An adjusting needle in a cylinder's aluminium cap must never be screwed right out under air pressure, so something has to stop it while a 3.5 mm wide screwdriver still reaches its slot. The needle's head is 5.9 mm across, in a 6 mm bore whose mouth widens to 6.6 mm. Above that mouth is a round recess of 7.5 mm, 1.5 mm deep in all, whose upper rim can be pressed inward. A user's 0.1 N m on the M4 thread pushes up with about 125 N, and the hall may be damp. Yearly need: 20,000.

A flat washer does this job. It is pierced and blanked in one stroke from 301 spring strip, which is hard enough to stay flat at this thickness and doesn't rust in damp air.

The outside is 7.3 mm, so it drops into the 7.5 mm recess and rests on the ledge round the 6.6 mm mouth. The hole is 4 mm: a 3.5 mm blade passes, and a ring almost 1 mm wide still covers the 5.9 mm head.

At 0.8 mm thick it leaves 0.7 mm of the recess for the cap's rim, which is staked inward over it. The 125 N shears the washer over π × 5.9 × 0.8 = 15 mm², at about 8 MPa, so the staked rim is the weaker link. Both faces are alike, and it can't be put in upside down.

CAD program (build123d, mm):

```python
"""Needle retainer."""

from build123d import *

RETAINER_D, RETAINER_HOLE_D, RETAINER_T = 7.3, 4, 0.8

with BuildPart() as retainer:
    with BuildSketch():
        Circle(RETAINER_D / 2)
        Circle(RETAINER_HOLE_D / 2, mode=Mode.SUBTRACT)
    extrude(amount=RETAINER_T)

result = retainer.part
```
